A ducted camera quadcopter needs a roof that ties its posts and propeller guards together and carries the battery. Origin at the frame's centre, nose towards −y, millimetres.
- Guards centred at (±60.3, ±47.1), each with a lip 80.4 across and 2 high to be centred. Foam 94.2 across surrounds each guard and must stay outermost.
- M3 posts at (±13.7, −74.8), (±12.8, ±33), (±12.2, 61); M2 posts 42.5 from each guard's axis, 120° either side of its line to the centre.
- A 13 wide lens swings up to the plate's level ahead of y = −71. A 10 wide antenna holder rises through it behind y = 61.
- A 9 W transmitter, 38 × 44, lies 2 below the middle. Its ports, at x = 19 and within 6 of y = 0, must be reachable.
- Battery on a 20 wide strap; 100 N from a hand on the spine.
- Yearly need: 2,000.

The plate is routed from 2 mm FR4: flat, stiff enough, and no screen to the antenna beside it.

Four rings with 80.6 mm holes centre the lips with 0.1 mm a side. They are 3.7 mm wide, with lobes of 3 mm radius round the M2 screws, and end at 45.5 mm radius, inside the foam. A 16 mm bridge joins the front and rear ring on each side.

The spine narrows to 41 mm beside the transmitter, which opens a side window to its ports. With the centre hole and strap slots out, 30.3 mm is left there. Between posts 66 mm apart, 100 N gives 100 × 66 / 4 / 20.2 = 82 MPa, well below FR4's 400 or so.

Notches 20.2 mm wide at the nose and 17.2 mm at the tail clear the lens and the antenna holder. The strap slots are 40 mm long, 32 mm apart. Openings along the spine save mass. The battery covers those over the transmitter, so its air comes through the side windows, which must stay clear.

The part in FreeCAD (millimetres):

```python
"""Top plate."""

from math import cos, radians, sin, sqrt, tan
import FreeCAD as App
import Part
from FreeCAD import Vector

WHEELBASE = 153
ARM_ANGLE = 38
PLATE = 2
NOSE_POST = (13.7, -74.8)
MID_POST = (12.8, 33)
TAIL_POST = (12.2, 61)
RING_POST_R = 42.5  # from the rotor's axis
M3_CLEAR, M2_CLEAR = 3.2, 2.2
DUCT_BORE = 78.6  # at the lip: 1.2 mm of tip gap round a 3 inch (76.2) propeller
LIP_WALL = 0.9
LIP_PLAY = 0.1
RING_R = 44
RING_BORE = DUCT_BORE + 2 * (LIP_WALL + LIP_PLAY)
LOBE_R = 3
EAR_R = 3.6
CORNER_R, NOTCH_R = 1.2, 1.8
NOSE_NOTCH_Y, TAIL_NOTCH_Y = -63.5, 54
WAIST = (20.5, 9)  # corner of the side windows
FLARE = 11.5
BRIDGE_X, BRIDGE_W = 64.5, 16
STRAP_SLOT = (16, 40, 1.6)  # x, length, width; the builder threads the battery strap before closing the frame
CENTRE_HOLE = 7.5
TIE_HOLE, TIE_HOLE_D = (10, 26.3), 1.6
CHEVRON = [(0, -60.2, 4), (11, -56.4, 1.2), (10.1, -53.9, 1.2), (0, -57.4, 3)]
SHIELD = [(4.8, -51, 3.5), (8.6, -34.2, 4)]
PENTAGON = [(5.2, -27, 4), (8.6, -17.5, 4), (0, -10.3, 4)]
KITE = [(4.6, 15, 4), (6.9, 29, 6), (0, 34, 4)]
CRESCENT = [(5.8, 39, 2.5), (9.3, 51.8, 1.2), (0, 44.3, 6)]
SPOKES = (0, 120, 240)  # about a rotor's axis, from its line to the frame's centre; the M2 posts stand at the last two


def polar(r, angle):
    return r * cos(radians(angle)), r * sin(radians(angle))


def pair(x, y):
    return [(-x, y), (x, y)]


ROTORS = [App.Placement(Vector(*polar(WHEELBASE / 2, a)), App.Rotation(Vector(0, 0, 1), a + 180))
          for a in (-ARM_ANGLE, ARM_ANGLE, 180 - ARM_ANGLE, 180 + ARM_ANGLE)]
ROTOR_X, ROTOR_Y = polar(WHEELBASE / 2, ARM_ANGLE)
RING_POSTS = [rotor.multVec(Vector(*polar(RING_POST_R, a))) for rotor in ROTORS for a in SPOKES[1:]]
MID_POSTS = pair(MID_POST[0], -MID_POST[1]) + pair(*MID_POST)
END_POSTS = pair(*NOSE_POST) + pair(*TAIL_POST)
POSTS = END_POSTS + MID_POSTS


def closed(edges):
    return Part.Wire(Part.sortEdges(edges)[0])


def mirrored(edges, normal):
    return [edge.mirror(Vector(0, 0, 0), normal) for edge in edges]


def towards(centre, point, r):
    """The point at r from centre, on the way to another point."""
    return centre + (point - centre).normalize() * r


def arc(centre, start, end):
    """The shorter arc about centre from start to end."""
    middle = towards(centre, (start + end) * 0.5, (start - centre).Length)
    return Part.Arc(start, middle, end).toShape()


def symmetric(half):
    """A wire from the corners (x, y, radius) of its +x half."""
    corners = half + [(-x, y, r) for x, y, r in reversed(half) if x]
    points = [Vector(x, y, 0) for x, y, _ in corners]
    arcs = []
    for i, (_, _, r) in enumerate(corners):
        p = points[i]
        a = (points[i - 1] - p).normalize()
        b = (points[(i + 1) % len(points)] - p).normalize()
        half_angle = a.getAngle(b) / 2
        reach = r / tan(half_angle)
        middle = p + (a + b).normalize() * (r / sin(half_angle) - r)
        arcs.append((p + a * reach, middle, p + b * reach))
    edges = []
    for i, (start, middle, end) in enumerate(arcs):
        edges.append(Part.Arc(start, middle, end).toShape())
        edges.append(Part.makeLine(end, arcs[(i + 1) % len(arcs)][0]))
    return closed(edges)


def line_corner(a, b, centre, radius, r, way):
    """Centre of the fillet between a circle and the right side of the line a-b, and its end on the line.

    way is 1 where the line leaves the circle, -1 where it meets it.
    """
    along = (b - a).normalize()
    out = Vector(along.y, -along.x, 0)
    to_centre = centre - a
    reach = to_centre.dot(along) + way * sqrt((radius + r) ** 2 - (to_centre.dot(out) - r) ** 2)
    foot = a + along * reach
    return foot + out * r, foot


def lobe_corner(centre, post, way):
    """Centre of the fillet between a ring and a lobe; way is 1 for the counterclockwise side."""
    ring_reach, lobe_reach = RING_R + CORNER_R, LOBE_R + CORNER_R
    d = (post - centre).Length
    along = (post - centre).normalize()
    reach = (ring_reach ** 2 - lobe_reach ** 2 + d ** 2) / (2 * d)
    return centre + along * reach + Vector(-along.y, along.x, 0) * (way * sqrt(ring_reach ** 2 - reach ** 2))


(nose_x, nose_y), (tail_x, tail_y), (waist_x, waist_y) = NOSE_POST, TAIL_POST, WAIST
rotor = Vector(ROTOR_X, ROTOR_Y, 0)
spine_side = Vector(nose_x + EAR_R, ROTOR_Y, 0)
bridge_in, bridge_out = BRIDGE_X - BRIDGE_W / 2, BRIDGE_X + BRIDGE_W / 2
bridge_fillet, bridge_end = line_corner(Vector(bridge_out, 0, 0), Vector(bridge_out, 1, 0), rotor, RING_R, CORNER_R, -1)


def ring_side(spine_end, notch_r):
    """Outline of the +x +y ring from the bridge to the spine, and the point where it reaches the spine."""
    at = towards(rotor, bridge_fillet, RING_R)
    edges = [arc(bridge_fillet, bridge_end, at)]
    for post in RING_POSTS[2:4]:
        before, after = lobe_corner(rotor, post, -1), lobe_corner(rotor, post, 1)
        ring_end, lobe_start = towards(rotor, before, RING_R), towards(post, before, LOBE_R)
        lobe_end, ring_start = towards(post, after, LOBE_R), towards(rotor, after, RING_R)
        edges += [arc(rotor, at, ring_end), arc(before, ring_end, lobe_start),
                  arc(post, lobe_start, lobe_end), arc(after, lobe_end, ring_start)]
        at = ring_start
    fillet, foot = line_corner(spine_side, spine_end, rotor, RING_R, notch_r, 1)
    ring_end = towards(rotor, fillet, RING_R)
    edges += [arc(rotor, at, ring_end), arc(fillet, ring_end, foot)]
    return edges, foot


# Notch over the camera
nose_edges, foot = ring_side(Vector(nose_x + EAR_R, -nose_y, 0), NOTCH_R)
half = mirrored(nose_edges, Vector(0, 1, 0))
notch_x = nose_x - EAR_R
ear_out, ear_in = Vector(nose_x + EAR_R, nose_y, 0), Vector(notch_x, nose_y, 0)
nose_arc = Vector(notch_x, NOSE_NOTCH_Y - notch_x, 0)
half += [Part.makeLine(Vector(foot.x, -foot.y, 0), ear_out),
         Part.Arc(ear_out, Vector(nose_x, nose_y - EAR_R, 0), ear_in).toShape(),
         Part.makeLine(ear_in, nose_arc)]

# Notch in front of the upper antenna
tail_end = Vector(tail_x + EAR_R, tail_y, 0)
tail_edges, foot = ring_side(tail_end, CORNER_R)
ear = Vector(tail_x, tail_y, 0)
ear_fillet, ear_foot = line_corner(spine_side, tail_end, ear, EAR_R, CORNER_R, -1)
ear_out, ear_in = towards(ear, ear_fillet, EAR_R), Vector(tail_x - EAR_R, tail_y, 0)
notch_r = tail_y - TAIL_NOTCH_Y
notch_x = tail_x - EAR_R - notch_r
tail_arc = Vector(notch_x, TAIL_NOTCH_Y, 0)
half += tail_edges
half += [Part.makeLine(foot, ear_foot),
         arc(ear_fillet, ear_foot, ear_out),
         Part.Arc(ear_out, Vector(tail_x, tail_y + EAR_R, 0), ear_in).toShape(),
         arc(Vector(notch_x, tail_y, 0), ear_in, tail_arc)]

half.append(Part.makeLine(Vector(bridge_out, -bridge_end.y, 0), bridge_end))
outline = closed(half + mirrored(half, Vector(1, 0, 0)) + [
    Part.Arc(nose_arc, Vector(0, NOSE_NOTCH_Y, 0), Vector(-nose_arc.x, nose_arc.y, 0)).toShape(),
    Part.makeLine(tail_arc, Vector(-tail_arc.x, tail_arc.y, 0))])

# Side windows, between the spine, the rings and the bridges
waist = Vector(waist_x, waist_y, 0)
inner_fillet, inner_end = line_corner(Vector(bridge_in, 0, 0), Vector(bridge_in, -1, 0), rotor, RING_R, CORNER_R, 1)
flare_fillet, flare_end = line_corner(waist, waist + Vector(FLARE, FLARE, 0), rotor, RING_R, CORNER_R, -1)
ring_start, ring_end = towards(rotor, inner_fillet, RING_R), towards(rotor, flare_fillet, RING_R)
reach = CORNER_R * tan(radians(45 / 2))
waist_end = Vector(waist_x, waist_y - reach, 0)
flare_start = waist + Vector(*polar(reach, 45))
half = [arc(inner_fillet, inner_end, ring_start),
        arc(rotor, ring_start, ring_end),
        arc(flare_fillet, ring_end, flare_end),
        Part.makeLine(flare_end, flare_start),
        arc(waist_end + Vector(CORNER_R, 0, 0), flare_start, waist_end)]
window = half + mirrored(half, Vector(0, 1, 0)) + [
    Part.makeLine(Vector(bridge_in, -inner_end.y, 0), inner_end),
    Part.makeLine(Vector(waist_x, -waist_end.y, 0), waist_end)]

wires = [outline, closed(window), closed(mirrored(window, Vector(1, 0, 0)))]
for opening in (CHEVRON, SHIELD, PENTAGON, KITE, CRESCENT):
    wires.append(symmetric(opening))

strap_x, strap_length, strap_width = STRAP_SLOT
r = strap_width / 2
y = strap_length / 2 - r
for x, _ in pair(strap_x, 0):
    a, b, c, d = Vector(x - r, -y, 0), Vector(x + r, -y, 0), Vector(x + r, y, 0), Vector(x - r, y, 0)
    wires.append(closed([Part.Arc(a, Vector(x, -y - r, 0), b).toShape(), Part.makeLine(b, c),
                         Part.Arc(c, Vector(x, y + r, 0), d).toShape(), Part.makeLine(d, a)]))

holes = [(Vector(0, 0, 0), CENTRE_HOLE / 2)]
holes += [(placement.Base, RING_BORE / 2) for placement in ROTORS]
holes += [(Vector(x, y, 0), M3_CLEAR / 2) for x, y in POSTS]
holes += [(post, M2_CLEAR / 2) for post in RING_POSTS]
holes += [(Vector(x, y, 0), TIE_HOLE_D / 2) for x, y in pair(TIE_HOLE[0], -TIE_HOLE[1]) + pair(*TIE_HOLE)]
wires += [Part.Wire(Part.makeCircle(radius, centre)) for centre, radius in holes]

plan = Part.makeFace(wires, "Part::FaceMakerBullseye")
result = plan.extrude(Vector(0, 0, PLATE))
Part.show(result)
```
